Unused motor openings on a linear axis need a cover that keeps dirt off the shaft end. Each opening is a plain 62 H7 recess in aluminium, 4.5 mm deep, without thread or groove; a shaft turns 4.7 mm below the outer face, and nothing may stand proud of that face. The cover goes in by hand or with a light press and comes out with a screwdriver when the user moves the motor. It must hold from -10 to 60 °C. Three per axis makes 4,500 a year.

With no groove to snap into, the cover must hold by springing against a plain wall. I mould it in acetal, which is springy, as a shallow cup with a 1 mm face and a thin rim.

The face is 61.6 mm across, so it is free in the recess and lies flush. The rim reaches 4.5 mm down, the full depth of the recess, and the face stays 3.7 mm off the shaft. Near its foot the rim measures 62.05 mm, and three short beads stand out to 62.7 mm. They bend the rim between them, which tolerates more moulding scatter than a full ring pressed in all round.

At -10 °C, 30 °C below room temperature, the disc shrinks against the aluminium by about 62 x 0.000087 x 30 = 0.16 mm, so most of the beads' 0.7 mm remains on a new disc.

Heat followed by cold is harder. At 60 °C the disc grows by 62 x 0.000087 x 40 = 0.22 mm against the aluminium, so the beads are pressed in by 0.92 mm. Held so for months, acetal loses about half its spring, which leaves 0.46 mm. Cooling to -10 °C then takes 62 x 0.000087 x 70 = 0.38 mm, and the 0.08 mm left is less than the moulding scatter. A disc moulded 0.2 mm small keeps (0.92 - 0.2) / 2 = 0.36 mm after the heat and comes loose in the cold. As drawn, the disc therefore misses the need, and the beads must go out to 63 mm. That leaves 0.23 mm by the same sum, or 0.13 mm on the small disc, and only takes steel out of the mould. The half is a rough figure, so the hold after heat is still to be proven: the first mouldings with these beads must spend some weeks in an aluminium recess at 60 °C and then still hold at -10 °C.

A notch 4 mm wide in the edge, with the rim open behind it, lets a blade get under the face.

CAD program (CadQuery, mm):

```python
"""Disc."""

import cadquery as cq

BEARING_D = 62
SLOT_R = 0.5
RECESS = 4.5                            # plain 62 H7 centring for the motor's flange on both sides
DISC_WALL, DISC_PLAY = 1, 0.4           # the stiff face is free in the centring
BAND_D, BAND_H = BEARING_D + 0.05, 0.8  # the foot of the springy rim is a light press in it
BEADS, BEAD_ANGLE, BEAD_D = 3, 10, 62.7                         # short beads spring the rim, and keep that grip when a new moulding is small or cold
BEAD_LEAD, BEAD_LAND = 0.8, 0.3
BEAD_Z = BEAD_LEAD + BEAD_LAND - RECESS
PRY_W, PRY_DEPTH = 4, 0.7               # notch for a blade

rim, band, foot = (BEARING_D - DISC_PLAY) / 2, BAND_D / 2, BEAD_LEAD - RECESS
bead = (
    cq.Workplane("XZ")
    .polyline([(rim + 0.1, -RECESS), (BEAD_D / 2, foot), (BEAD_D / 2, BEAD_Z), (rim, BEAD_Z + BEAD_LEAD), (rim - DISC_WALL / 2, BEAD_Z)])
    .close()
    .revolve(BEAD_ANGLE, (0, 0, 0), (0, 1, 0))
    .rotate((0, 0, 0), (0, 0, 1), -BEAD_ANGLE / 2)
)
disc = (
    cq.Workplane("XZ")
    .polyline([(0, 0), (0, -DISC_WALL), (rim - DISC_WALL, -DISC_WALL), (band - DISC_WALL + 0.1, -RECESS), (rim + 0.1, -RECESS),
               (band, foot), (band, foot + BAND_H), (rim, 0)])
    .close()
    .revolve(360, (0, 0, 0), (0, 1, 0))
    .edges(cq.selectors.RadiusNthSelector(0))
    .fillet(SLOT_R)
)
for i in range(BEADS):
    disc = disc.union(bead.rotate((0, 0, 0), (0, 0, 1), i * 360 / BEADS))

# the rim is open behind the notch, so that a blade gets under the face
disc = disc.cut(
    cq.Workplane("XY", origin=(0, PRY_DEPTH - rim - DISC_WALL, -RECESS))
    .box(PRY_W, DISC_WALL, RECESS, centered=(True, False, False))
)
disc = disc.cut(
    cq.Workplane("XY", origin=(0, -rim, -DISC_WALL - RECESS))
    .box(PRY_W, 2 * RECESS, RECESS, centered=(True, True, False))
)

result = disc
```
